Please design the plate that carries a 134 kg robot arm inside a machine tool. We need 3,000 a year.

Datum: the arm's vertical axis and the plate's top face; x and y in mm.

- The arm's foot has four 18 mm holes on a 250 mm square, turned 32° anticlockwise. It is 18 mm thick, and its corners reach 194 mm from the axis. M16 x 40 bolts on 3 mm washers come from above; there is no access for nuts below.
- The machine frame takes the plate on four M16 bolts, at 48/-176, 172/-140, 172/120 and -56/150.
- A rim 4.8 mm thick will be welded round the edge. It stands 27 mm above the top face and bends to an inside radius of 6 mm.
- Plate and rim stay within ±240 mm in x and y.

The arm can tip with 2 kN m in any direction. Coolant mist is constant.

With no nuts below, the plate itself must hold the foot bolts, so thickness comes first. I take 19.05 mm mild steel plate: a 40 mm bolt less 18 mm of foot and 3 mm of washer leaves 19 mm of thread, 1.2 diameters.

Strength follows. Beside the front frame bolts the plate is 320 mm wide, less a 20 mm frame hole and a 16 mm foot thread. Even if the whole 2 kN m crossed there, stress would be 2,000,000 / (284 × 19.05² / 6) = 116 MPa, about half the yield strength.

The plate is cut by laser, then its four M16 holes are drilled and tapped. The frame holes are 20 mm, so the shelf can be shifted while it is lined up.

One long edge runs almost parallel to the turned foot and leaves a strip for the frame bolt at -56/150. Elsewhere the edge keeps 10 mm or more from the foot's corners. Outer corners have a 6 mm radius and the hollow one 10.8 mm, so the rim bends to 6 mm inside everywhere. Paint after welding keeps rust off, but bolts fill the eight holes for foot and frame, so without drains coolant could stand up to 27 mm deep inside the rim, over the 18 mm foot. Two 12 mm drain holes, at -190/70 and 190/185, let it out. I ask the frame's designer to leave 20 mm open below each, since the shelf can shift by 2 mm.

The part in CadQuery (millimetres):

```python
"""Shelf plate. z = 0 is its underside; the top face, the brief's datum, is at z = 19.05."""

import cadquery as cq

BASE_TURN = 32

FOOT_BOLTS = [(-125, -125), (-125, 125), (125, -125), (125, 125)]
BAR = 4.76
PLATE = 19.05
SHELF_BEND = 6
SHELF_FRONT = -200
SHELF_CORNERS = [(-10, 210), (-212, 80), (-212, 0), (-156, -86), (-108, -108), (-108, SHELF_FRONT), (212, SHELF_FRONT), (212, 210)]

inner_corner = cq.Vector(*SHELF_CORNERS[4], PLATE / 2)
top = cq.Workplane("XY", origin=(0, 0, PLATE))

plate = (
    cq.Workplane("XY")
    .polyline(SHELF_CORNERS)
    .close()
    .extrude(PLATE)
    .edges("|Z")
    .filter(lambda e: (e.Center() - inner_corner).Length > 1)
    .fillet(SHELF_BEND)
    .edges(cq.selectors.NearestToPointSelector(inner_corner.toTuple()))
    .fillet(SHELF_BEND + BAR)
)

result = (
    plate.copyWorkplane(top)
    .pushPoints([(48, -176), (172, -140), (172, 120), (-56, 150)])
    .hole(20)
    .pushPoints([(-190, 70), (190, 185)])
    .hole(12)  # the holes of 12 are drains
    .copyWorkplane(top.transformed(rotate=(0, 0, BASE_TURN)))
    .pushPoints(FOOT_BOLTS)
    .hole(16)
)
```
